Crumbs from a toaster fall through openings within x ±40, y ±117 mm (from the toaster's centre) onto this removable tray, which slides out toward +x and gets wiped or washed. It runs on ribs at z 8.5 above the worktop, between guides at y ±121.4, against a stop at x -48, and below a chassis at z 20. A leaf spring at x 48 presses down on its +y rim at z 16, to hold and earth it, and must be lifted as the tray goes in; a plastic handle is fixed on its floor by 3 mm rivets at x 64, y ±80, the whole toaster has to stay light, and the yearly number is 150,000.

Washing rules out plain steel, and the spring needs bare metal to earth the tray. Aluminium 3003 answers both. At 0.4 mm the tray weighs about 34 g, against nearly 100 g in steel.

It is stamped in a progressive die as a shallow pan, 118 x 242 mm. That covers the crumb openings with at least 3 mm to spare and leaves 0.4 mm to each guide. The side walls are 7.5 mm high and end at z 16, where the spring rubs.

The rear edge enters first. There the walls are only 4 mm high and rise over a 10 mm ramp, which lifts the spring onto the rim. The rear flange has a 12 mm gap in the middle, where the strip's carrier runs in the die.

The front edge stays flat and open, so the handle's tongue can lie on the floor over two 3.1 mm rivet holes.

The part in CadQuery (millimetres):

```python
"""Crumb tray."""

import cadquery as cq

TRAY_X = (-48, 70)
TRAY_Y = 121
TRAY_Z = 8.5
TRAY_T = 0.4
TRAY_TOP = 17
TRAY_RIVETS = [(64, -80), (64, 80)]

t, high, side = TRAY_T, TRAY_TOP - 1, TRAY_Y
x = TRAY_X[0]
start = x + 3 * t
length, height = TRAY_X[1] - start, high - TRAY_Z

# floor and side walls
inside = (
    cq.Workplane("XY", origin=(start, 0, TRAY_Z + t))
    .box(length, 2 * (side - t), height, centered=(False, True, False))
    .edges("|X and <Z")
    .fillet(t)
)
tray = (
    cq.Workplane("XY", origin=(start, 0, TRAY_Z))
    .box(length, 2 * side, height, centered=(False, True, False))
    .edges("|X and <Z")
    .fillet(2 * t)
    .cut(inside)
)

# end wall, in two halves
end = (
    cq.Workplane("XZ", origin=(0, -6, 0))
    .moveTo(x, high)
    .lineTo(x, TRAY_Z + 2 * t)
    .tangentArcPoint((x + 2 * t, TRAY_Z), relative=False)
    .lineTo(0, TRAY_Z)
    .lineTo(0, TRAY_Z + t)
    .lineTo(x + 2 * t, TRAY_Z + t)
    .tangentArcPoint((x + t, TRAY_Z + 2 * t), relative=False)
    .lineTo(x + t, high)
    .close()
    .extrude(side - 3 * t - 6)
)
tray = tray.union(end).union(end.mirror("XZ"))

# a ramp lifts the tray spring
ramp = (
    cq.Workplane("XZ")
    .polyline([(x - 1, high - 3.5), (x + 3, high - 3.5), (x + 13, high), (x - 1, high)])
    .close()
    .extrude(side, both=True)
)
rivets = cq.Workplane("XY").pushPoints(TRAY_RIVETS).circle(3.1 / 2).extrude(TRAY_TOP)

result = tray.cut(ramp).cut(rivets)
```
